Between a crawler's track motor and the wall that carries it there has to be a piece that holds the gearbox concentric with the drive shaft. Two per robot make 600 a year.

Distances run along the shaft from the gearbox face. The gearbox has a 40 mm pilot, 3 mm long, and four M5 threads on a 52 mm circle. The wall stands at 28 to 32 mm and has a 42.3 mm hole. On its far side sits a bearing housing with a 41.99 mm bore, which needs centring too. In that bore a 42 mm bearing starts at 47 mm. It must not be able to creep back towards the motor, but it must not be clamped either.

A 30 mm coupling turns inside, from 6.5 to 46.5 mm. The four screws come from the housing side and pass right through. The gearbox reacts 12 N m at most, and the 2 kg motor hangs from this joint. The bay is damp at times.

Concentricity decides the process: this is a turned ring of 6061. Spigot and bore are cut first, and then the gearbox's seat is bored with the part held on its spigot.

The body is 64 mm across and 28 mm long, so it fills the space from gearbox to wall. The 52 mm screw circle then has 3.25 mm of metal both outside its 5.5 mm holes and inside them, towards the pilot's seat. That seat is 40 mm and 4 mm deep, so the 3 mm pilot never bottoms.

A spigot of 41.96 mm goes through the wall and 14.8 mm into the housing's bore, which centres the housing directly. The wall's own hole doesn't matter. The spigot ends at 46.8 mm, 0.2 mm before the bearing, so it traps the bearing without loading it.

The 36 mm bore leaves 3 mm round the coupling and a 3 mm spigot wall. At 12 N m each screw carries 115 N.

CAD program (build123d, mm):

```python
"""Motor flange. It takes the gearhead's pilot; its spigot passes through the inner plate, centres the bearing housing and shuts the bearing in."""

from math import cos, radians, sin
from build123d import *

UP = (0, 0, 1)
CLEAR = {3: 3.4, 4: 4.5, 5: 5.5, 6: 6.6, 8: 9}  # ISO 273 medium
LEAD_IN = 0.5
SLIP = 0.02  # comes off a shaft that slides into an H7 bore
PLATE_IN = 210
END_PLAY = 0.2
B6004 = (20, 27, 42, 12)
HOUSING_D = 64
HOUSING_LIP = 36
GEAR_PILOT, GEAR_CIRCLE, GEAR_SHAFT, GEAR_FACE = 40, 52, 20, 182  # 60 mm planetary gearbox face
COUPLING_HUB = 13.5
COUPLING_GAP = 13
SPIDER_Y = GEAR_FACE + GEAR_SHAFT
STUB_Y = SPIDER_Y + COUPLING_GAP
BEARING_Y = STUB_Y + COUPLING_HUB + 0.5
MOTOR_FLANGE = [(HOUSING_D, PLATE_IN - GEAR_FACE), (B6004[2] - 2 * SLIP, BEARING_Y - END_PLAY - PLATE_IN)]
MOTOR_FLANGE_BORE = [(GEAR_PILOT, 4), (HOUSING_LIP, BEARING_Y - END_PLAY - GEAR_FACE - 4)]
BASE = (Align.CENTER, Align.CENTER, Align.MIN)


def polar(centre, r, angle):
    return centre[0] + r * cos(radians(angle)), centre[1] + r * sin(radians(angle))


def square(centre, circle):
    """Four places on a bolt circle."""
    return [polar(centre, circle / 2, 45 + 90 * k) for k in range(4)]


def hole(start, along, d, depth):
    with Locations(Plane(start, z_dir=along)):
        Cylinder(d / 2, depth, align=BASE, mode=Mode.SUBTRACT)


def stepped(steps, inside=False):
    """(r, z) along a turned outside or bore, with a lead-in on both ends and on each step of 1 mm or more."""
    points, z, way = [], 0, -1 if inside else 1
    for k, (d, run) in enumerate(steps):
        r = d / 2
        proud = [not 0 <= n < len(steps) or way * (d - steps[n][0]) >= 2 for n in (k - 1, k + 1)]
        points += [(r - way * LEAD_IN, z), (r, z + LEAD_IN)] if proud[0] else [(r, z)]
        z += run
        points += [(r, z - LEAD_IN), (r - way * LEAD_IN, z)] if proud[1] else [(r, z)]
    return points


def turned(points, mode=Mode.ADD):
    """Revolves (r, z) about z."""
    with BuildSketch(Plane.XZ) as half:
        Polygon((0, points[0][1]), *points, (0, points[-1][1]), align=None)
    revolve(half.sketch, Axis.Z, mode=mode)


outside = MOTOR_FLANGE
bore = MOTOR_FLANGE_BORE

with BuildPart() as ring:
    turned(stepped(outside))
    turned(stepped(bore, inside=True), Mode.SUBTRACT)
    for x, y in square((0, 0), GEAR_CIRCLE):
        hole((x, y, 0), UP, CLEAR[5], outside[0][1])

result = ring.part
```
